- Carries 30 N m from a tilting hinge to the nylon shank rail of a right exoskeleton leg, and ends the tilt at 10 degrees each way.
- Datum: knee axis, and the output arm's face toward the wearer (plane 0).
- Hinge pin: 6.5 inward, centred 77 behind and 133 below the axis, rising 22 degrees to the rear.
- Hinge leaf: 44 wide, on plane 0, with two M5 screws 15 beyond the pin and 30 apart.
- Arm: 60 wide, from 0 to 6 outward, ending 4 short of the pin.
- Rail: on plane 0, 60 to 81 behind and 190 to 268 below, at least 19 thick, but 13 under the washers of the M4 screws that hold it.
- Nylon housing block round it: 60 wide at the hinge, about 22 at its foot, 270 below. M3 screws 88 behind, 171 below and 71 behind, 229 below.
- Indoors; 5 a year.

Nylon alone would have to take the hinge screws' concentrated load, so a metal core runs from hinge to rail inside the block. It is 7075-T6, cut to outline and milled, with a 6 mm plate as thick as the arm.

Two 10 mm pegs, 58 mm apart, stand 9 mm into the rail. Each passes 30 / 0.058 = 517 N. Over about 8 mm of contact that is 6.5 MPa on the nylon. M4 threads in the pegs only hold the rail on. The hinge screws pass 5.1 mm holes, close enough to locate the leaf.

The stops are part of the same piece. A 14 mm tongue reaches into the hinge's gap and meets the arm's end when the shank tilts outward. Two fingers beside the leaf reach 22 mm past the pin, over the arm's inner face. Their undersides slope by 10 degrees, so they land flat when the shank tilts inward. The plate's sides stay 1.8 mm inside the block's edge.

CAD program (CadQuery, mm):

```python
"""Connector core right: the left one is drawn first, and mirrored at the end.

From the knee axis, X runs to the back, Y down (up in the left one) and Z away from the wearer. The brief's plane 0 is Z = -7.
"""

import math
import cadquery as cq

ARM_ANGLE, ARM_LENGTH = -60, 154  # from the knee to the fitting hinge, with the leg straight
HINGE_SKEW = -8  # the fitting hinge against square to the arm
FIT_SWING = 10
LEAD_IN = 0.5
SLIP = 0.03  # off a shaft that slides into its bore
CLEAR = {2: 2.4, 2.5: 2.9, 3: 3.4, 4: 4.5, 5: 5.5}  # clearance holes
CLOSE = {3: 3.1, 5: 5.1}  # drilled holes that locate by their screws
HINGE_PITCH = 30
HINGE_GAP = 4
HINGE_RISE = 6.5
SINK_M3 = 6.7
ARM_Z = -7
ARM_T = 6
BLOCK_SIDE = [(10, -192, -52), (63, -269, 3), (79, -265, 3), (143, -222, -60), (91, -155, 21)]  # arcs round its outline, from the front edge
CORE_Z, CORE_RIM, CORE_ROUND = (-16, ARM_Z + ARM_T), 1.8, 4  # the aluminium core inside the block
TONGUE_W = 14  # of the core, in the hinge's gap
FINGER_X, FINGER_Y = (-22, 14), (22.2, 27)  # of the core, on both sides of the hinge
BLOCK_SCREWS = [(88, -171), (71, -229)]
RAIL_SCREWS = [(71, -258), (71, -200)]
PEG_D = 10
PEG_TAP = 10


def moved(place, spots):
    return [(place * cq.Location((x, y, 0))).toTuple()[0][:2] for x, y in spots]


def tapped_hole(m, pitch, z, depth):
    """A blind thread with the tap drill's run-out and point above it."""
    core, end = m - pitch, z + depth + 3 * pitch
    return (
        cq.Workplane("XZ")
        .polyline([(0, z), (m / 2, z), (m / 2, z + depth), (core / 2, z + depth), (core / 2, end), (0, end + 0.3 * core)])
        .close()
        .revolve(360, (0, 0), (0, 1))
    )


def heading(a, b):
    """The way of the tangent from circle a to circle b; a positive radius is a left turn."""
    return math.atan2(b[1] - a[1], b[0] - a[0]) - math.asin((b[2] - a[2]) / math.hypot(b[0] - a[0], b[1] - a[1]))


def beside(circle, way):
    """Where a path round the circle heads that way."""
    return circle[0] + circle[2] * math.sin(way), circle[1] - circle[2] * math.cos(way)


def arcs_round(circles):
    """The arcs (circle, way in, way out) of a closed path round the circles."""
    ways = [heading(a, b) for a, b in zip(circles, circles[1:] + circles[:1])]
    return [(c, a, a + (b - a) % math.copysign(2 * math.pi, c[2])) for c, a, b in zip(circles, ways[-1:] + ways, ways)]


def outline(circles, z):
    """A band laid counter-clockwise round circles (x, y, radius), from a corner; radius 0 is a corner, a negative one a hollow."""
    path = cq.Workplane("XY", origin=(0, 0, z)).moveTo(*circles[0][:2])
    for c, a, b in arcs_round(circles)[1:]:
        path = path.lineTo(*beside(c, a))
        if c[2]:
            path = path.threePointArc(beside(c, (a + b) / 2), beside(c, b))
    return path.close()


LOWER_LEAF = [(HINGE_PITCH / 2, -HINGE_PITCH / 2), (HINGE_PITCH / 2, HINGE_PITCH / 2)]
ARM = cq.Location((0, 0, 0), (0, 0, 1), ARM_ANGLE)
HINGE_ON_ARM = cq.Location((ARM_LENGTH, 0, 0), (0, 0, 1), HINGE_SKEW)  # X across the pin, down the leg
HINGE_AT = ARM * HINGE_ON_ARM
HINGE_AXIS_Z = ARM_Z - HINGE_RISE
SWING = math.radians(FIT_SWING)
TONGUE_X = ((CORE_Z[1] - HINGE_AXIS_Z) * math.sin(SWING) - HINGE_GAP) / math.cos(SWING)  # where the arm's end meets the tongue, with the shank swung out
FINGER_KNEE = (math.cos(SWING) - 1) * HINGE_RISE / math.sin(SWING)  # from here the fingers fall away, as the arm's back lies with the shank swung in
CORE_SIDE = [(x, y, r - CORE_RIM) for x, y, r in BLOCK_SIDE]
CORE_LEAF_SPOTS = moved(HINGE_AT, LOWER_LEAF)


def on_hinge(*circles):
    """Circles of the hinge's frame, in the knee's."""
    return [(*moved(HINGE_AT, [(x, y)])[0], r) for x, y, r in circles]


def make_connector_core_left():
    """It carries the knee's torque from the hinge to the rail, and ends the hinge's swing both ways."""
    rear, front = [(HINGE_GAP, side * FINGER_Y[1], 0) for side in (1, -1)]
    half = [(HINGE_GAP - CORE_ROUND, TONGUE_W / 2 + CORE_ROUND, -CORE_ROUND), (TONGUE_X, TONGUE_W / 2, 0)]
    top = [rear, *half, *[(x, -y, r) for x, y, r in half[::-1]], front]
    plate = outline(on_hinge((FINGER_X[1], FINGER_Y[1], 0), *top) + CORE_SIDE, ARM_Z).extrude(CORE_Z[1] - ARM_Z)

    tip = (FINGER_X[0], ARM_Z - (FINGER_KNEE - FINGER_X[0]) * math.tan(SWING))
    fingers = (
        cq.Workplane("XZ")
        .workplane(offset=FINGER_Y[0])
        .polyline([(FINGER_X[0], CORE_Z[0]), (FINGER_X[1], CORE_Z[0]), (FINGER_X[1], ARM_Z), (FINGER_KNEE, ARM_Z), tip])
        .close()
        .extrude(FINGER_Y[1] - FINGER_Y[0])
        .mirror("XZ", union=True)
    )
    pegs = (
        cq.Workplane("XY", origin=(0, 0, CORE_Z[0]))
        .pushPoints(RAIL_SCREWS)
        .circle((PEG_D - SLIP) / 2)
        .extrude(ARM_Z - CORE_Z[0])
        .faces("<Z")
        .edges()
        .chamfer(LEAD_IN)
    )
    core = plate.union(cq.Workplane(obj=fingers.val().moved(HINGE_AT))).union(pegs)

    thread = tapped_hole(4, 0.7, CORE_Z[0], PEG_TAP)
    for x, y in RAIL_SCREWS:
        core = core.cut(thread.translate((x, y, 0)))

    underside = cq.Plane(origin=(0, 0, ARM_Z), xDir=(1, 0, 0), normal=(0, 0, -1))  # its y runs toward -Y
    return (
        core.copyWorkplane(cq.Workplane("XY", origin=(0, 0, CORE_Z[1])))
        .pushPoints(CORE_LEAF_SPOTS)
        .hole(CLOSE[5], ARM_T)
        .copyWorkplane(cq.Workplane(underside))
        .pushPoints([(x, -y) for x, y in BLOCK_SCREWS])
        .cskHole(CLEAR[3], SINK_M3, 90, ARM_T)
    )


result = make_connector_core_left().mirror("XZ")
```
